Users of a honing guide pull and turn this knob to lower its roller slightly, then let it snap back. It must lock in four positions, a quarter turn apart, and show which one is set.

Distances run outward from the face of the frame's left lug:
- a fixed rib crosses the shaft there, 3.5 mm wide, 3.1 high and 9.4 long, with a rounded crest;
- the shaft is Ø4.76 and ends at 17.8 mm, with a flat 1 mm deep and 4.5 long centred at 14.8;
- the direction to be shown lies 30° anticlockwise from that flat, seen from outside, and must be along the rib or square to it in each position.

A spring draws the knob inward with 6 N when seated. The shaft can be pulled out by 4 mm. Fingers may be wet, and there is slurry about. Reach: 25 mm at most. Quantity: 8,000 a year.

Two slots milled across the inner end make four notches, so each position catches the rib on both sides of the shaft. They are 4 mm wide, which leaves 0.5 mm for casting and paint on the rib. At 2.8 mm deep they come free well within the 4 mm pull. The rib's crest seats in the notch bottom and holds the end 0.3 mm off the lug.

The neck is 9.4 mm across, to match the rib. Further out it flares to a 12.4 mm knurled rim, so fingers can pull behind it as well as turn it. The whole knob is 21.4 mm long.

An M3 set screw in the rim bears on the shaft's flat. A groove cut off centre in the domed end, 30° round from that screw, is the pointer.

It is turned from free-cutting brass, which doesn't rust in slurry.

CAD program (FreeCAD, mm):

```python
"""Index knob. z runs outward from its inner end, which sits 0.3 mm off the lug's face.

LUG_OUT is that face's distance from the guide's middle; SHAFT_ENDS and SKIRT_X are places measured from there, negative to the left."""

import FreeCAD as App
import Part
from FreeCAD import Vector
from math import asin, cos, pi, radians, sin

LUG_OUT = 34.2
TOOTH_H = 3.1
BORE, SHAFT_ENDS = 4.8, (-52, 39)
FLAT_TURNED = 30
SMALL_D = 12.4
INDEX_KNOB, INDEX_NECK, INDEX_SCREW = (12.4, 19.6, 21.4), 9.4, 14.5
KNURL_PITCH, KNURL_ROW, KNURL_DEEP, KNURL_LAND = 1, 0.85, 0.2, 0.2
NOTCH_W, NOTCH_DEEP = 4, 2.8
POINTER_AT, POINTER_L, POINTER_W, POINTER_DEEP = 2.5, 4, 1, 1.2
SET = 3
INDEX_HOLE = (
    Vector(0, 0, INDEX_SCREW),
    Vector(cos(radians(FLAT_TURNED)), -sin(radians(FLAT_TURNED)), 0),
)
SKIRT_X = -LUG_OUT - TOOTH_H + NOTCH_DEEP


def knurl(knob, d, low, rim):
    """A diamond knurl round a knob, between two heights: crests and roots alternate, round it and along it."""
    count, band = round(pi * d / KNURL_PITCH), rim - low - 2 * KNURL_LAND
    rows = round(band / KNURL_ROW)
    bottom = low + KNURL_LAND

    def point(i, j):
        r, angle = d / 2 - KNURL_DEEP * ((i + j) % 2), pi * i / count
        return Vector(r * cos(angle), r * sin(angle), bottom + band * j / rows)

    def facet(*corners):
        points = [point(i, j) for i, j in corners]
        return Part.Face(Part.makePolygon(points + points[:1]))

    crests = [(i, j) for j in range(rows + 1) for i in range(j % 2, 2 * count, 2)]
    flanks = [facet((i, j), (i + a, j), (i, j + b)) for i, j in crests for a in (1, -1) for b in (1, -1) if 0 <= j + b <= rows]
    ends = [facet(*[(i, j) for i in range(2 * count)]) for j in (0, rows)]
    diamonds = Part.makeSolid(Part.Shell(flanks + ends))

    return knob.cut(Part.makeCylinder(d, band, Vector(0, 0, bottom))).fuse(diamonds)


def slot(length, width, height):
    """A round-ended bar, its length along x, centred on the origin and standing on z = 0."""
    x, r = (length - width) / 2, width / 2
    outline = Part.Wire([
        Part.LineSegment(Vector(-x, -r, 0), Vector(x, -r, 0)).toShape(),
        Part.Arc(Vector(x, -r, 0), Vector(x + r, 0, 0), Vector(x, r, 0)).toShape(),
        Part.LineSegment(Vector(x, r, 0), Vector(-x, r, 0)).toShape(),
        Part.Arc(Vector(-x, r, 0), Vector(-x - r, 0, 0), Vector(-x, -r, 0)).toShape(),
    ])
    return Part.Face(outline).extrude(Vector(0, 0, height))


plain = False

low, rim, apex = INDEX_KNOB
dome_r = ((SMALL_D / 2) ** 2 + (apex - rim) ** 2) / (2 * (apex - rim))
dome_mid = asin(SMALL_D / 2 / dome_r) / 2

# the flare leaves the neck tangentially
flare_w, flare_h = (SMALL_D - INDEX_NECK) / 2, 3.4
flare_r = (flare_w ** 2 + flare_h ** 2) / (2 * flare_w)
flare_mid = asin(flare_h / flare_r) / 2

inner = Vector(0, 0, 0)
neck_start = Vector(INDEX_NECK / 2, 0, 0)
neck_end = Vector(INDEX_NECK / 2, 0, low - flare_h)
flare_via = neck_end + Vector(flare_r * (1 - cos(flare_mid)), 0, flare_r * sin(flare_mid))
grip_start = Vector(SMALL_D / 2, 0, low)
grip_end = Vector(SMALL_D / 2, 0, rim)
dome_via = Vector(dome_r * sin(dome_mid), 0, apex - dome_r * (1 - cos(dome_mid)))
top = Vector(0, 0, apex)

profile = Part.Wire([
    Part.LineSegment(inner, neck_start).toShape(),
    Part.LineSegment(neck_start, neck_end).toShape(),
    Part.Arc(neck_end, flare_via, grip_start).toShape(),
    Part.LineSegment(grip_start, grip_end).toShape(),
    Part.Arc(grip_end, dome_via, top).toShape(),
    Part.LineSegment(top, inner).toShape(),
])
blank = Part.Face(profile).revolve(Vector(0, 0, 0), Vector(0, 0, 1), 360)

knob = blank if plain else knurl(blank, SMALL_D, low, rim)
knob = knob.cut(Part.makeCylinder(BORE / 2, SKIRT_X - SHAFT_ENDS[0] + 0.6))
notch = slot(2 * NOTCH_DEEP, NOTCH_W, 2 * INDEX_NECK).translated(Vector(0, 0, -INDEX_NECK))
notch = notch.rotated(Vector(0, 0, 0), Vector(0, 1, 0), 90)
for turn in (0, 90):
    knob = knob.cut(notch.rotated(Vector(0, 0, 0), Vector(0, 0, 1), turn))
knob = knob.cut(Part.makeCylinder(SET / 2, INDEX_NECK, *INDEX_HOLE))
knob = knob.cut(slot(POINTER_L, POINTER_W, 2).translated(Vector(POINTER_AT, 0, apex - POINTER_DEEP)))

result = knob.removeSplitter()
Part.show(result)
```
